- A glider's foam tailplane is held by one M4 nylon screw from below. This part receives the screw and stays in the tailplane.
- Heights z from the ground, y aft from the nose, all on the centre plane.
- Screw: axis at y 1046; its tip reaches z 65.
- Below: a hard seat on the boom at z 54.5, with the screw's hole through it. The clamping force must go into this seat and not into the foam.
- Within the tailplane: a carbon tube of 5 mm runs across the span at y 1036, its top at z 64.5.
- Above: the fin's underside at z 67.5.
- The tailplane lifts with up to 12 N in a dive.
- Screw is undone for transport or repair, so the thread must last.
- One per aircraft, 3,000 a year.

Two things settle the shape: the screw must clamp hard against hard, and the lift must spread into soft foam. A flanged nylon nut does both. PA6 is moulded with a cored hole, which is then drilled and tapped M4.

The boss is 8 mm thick and 12 mm high. It passes down through the foam and stands on the seat at z 54.5, so tightening the screw loads nylon only. The screw engages 10.5 mm of thread.

The flange, 36 x 24 x 2, lies on top of the carbon tube at z 64.5. Lift therefore reaches the nut through the tube as well as the foam. Even on foam alone, 12 N over about 620 mm² is 0.02 MPa. Its top is at z 66.5, 1 mm under the fin.

The boss sits 6 mm off the flange's middle, so that the flange covers both the screw at y 1046 and the tube at y 1036. A 0.5 mm fillet eases the corner between them.

CAD program (FreeCAD, mm):

```python
"""Tail nut, drawn upside down.

The origin is the middle of the flange's top, at y 1040 and z 66.5 in the aircraft; from there z runs down and y forward.
"""

import math

import FreeCAD as App
import Part
from FreeCAD import Vector

DRAFT = 1.5
LEAD_IN = 0.3
ROOT_FILLET = 0.5
BOLT_D = 4
NUT_BOSS_D = 8
SEAT_Z = 54.5
TAIL_SPAR_D = 5
TAIL_SPAR_AT = (0, 1036, 62)
TAIL_BOLT_Y = 1046
TAIL_NUT = (36, 24, 2)
TAIL_NUT_AT = (0, 1040, TAIL_SPAR_AT[2] + TAIL_SPAR_D / 2)  # place in the aircraft; its flange lies across the carbon tube, and its boss stands on the seat
TAIL_NUT_BOSS, TAIL_NUT_H = (0, TAIL_NUT_AT[1] - TAIL_BOLT_Y), TAIL_NUT_AT[2] + TAIL_NUT[2] - SEAT_Z
BOARD_R = 2


def rounded_rectangle(width, length, radius, z):
    x, y = width / 2, length / 2
    cx, cy = x - radius, y - radius
    d = radius * math.sqrt(0.5)
    return Part.Wire([
        Part.LineSegment(Vector(-cx, -y, z), Vector(cx, -y, z)).toShape(),
        Part.Arc(Vector(cx, -y, z), Vector(cx + d, -cy - d, z), Vector(x, -cy, z)).toShape(),
        Part.LineSegment(Vector(x, -cy, z), Vector(x, cy, z)).toShape(),
        Part.Arc(Vector(x, cy, z), Vector(cx + d, cy + d, z), Vector(cx, y, z)).toShape(),
        Part.LineSegment(Vector(cx, y, z), Vector(-cx, y, z)).toShape(),
        Part.Arc(Vector(-cx, y, z), Vector(-cx - d, cy + d, z), Vector(-x, cy, z)).toShape(),
        Part.LineSegment(Vector(-x, cy, z), Vector(-x, -cy, z)).toShape(),
        Part.Arc(Vector(-x, -cy, z), Vector(-cx - d, -cy - d, z), Vector(-cx, -y, z)).toShape(),
    ])


def boss_roots(plate, z):
    return [e for e in plate.Edges if len(e.Vertexes) == 1 and abs(e.CenterOfMass.z - z) < 0.01]


width, length, flange = TAIL_NUT
boss_at = Vector(*TAIL_NUT_BOSS, 0)
boss_d = NUT_BOSS_D
height = TAIL_NUT_H
thread_d = BOLT_D
slope = math.tan(math.radians(DRAFT))

inset = flange * slope
plate = Part.makeLoft([
    rounded_rectangle(width, length, BOARD_R, 0),
    rounded_rectangle(width - 2 * inset, length - 2 * inset, BOARD_R - inset, flange),
], True, True)
boss = Part.makeCone(boss_d / 2, boss_d / 2 - height * slope, height, boss_at)
plate = plate.fuse(boss).removeSplitter()
plate = plate.makeFillet(ROOT_FILLET, boss_roots(plate, flange))

plate = plate.cut(Part.makeCylinder(thread_d / 2, height + 2, boss_at - Vector(0, 0, 1)))
hole_rims = [e for e in plate.Edges
             if len(e.Vertexes) == 1 and isinstance(e.Curve, Part.Circle)
             and abs(e.Curve.Radius - thread_d / 2) < 0.001]
plate = plate.makeChamfer(LEAD_IN, hole_rims)

result = plate
Part.show(result)
```
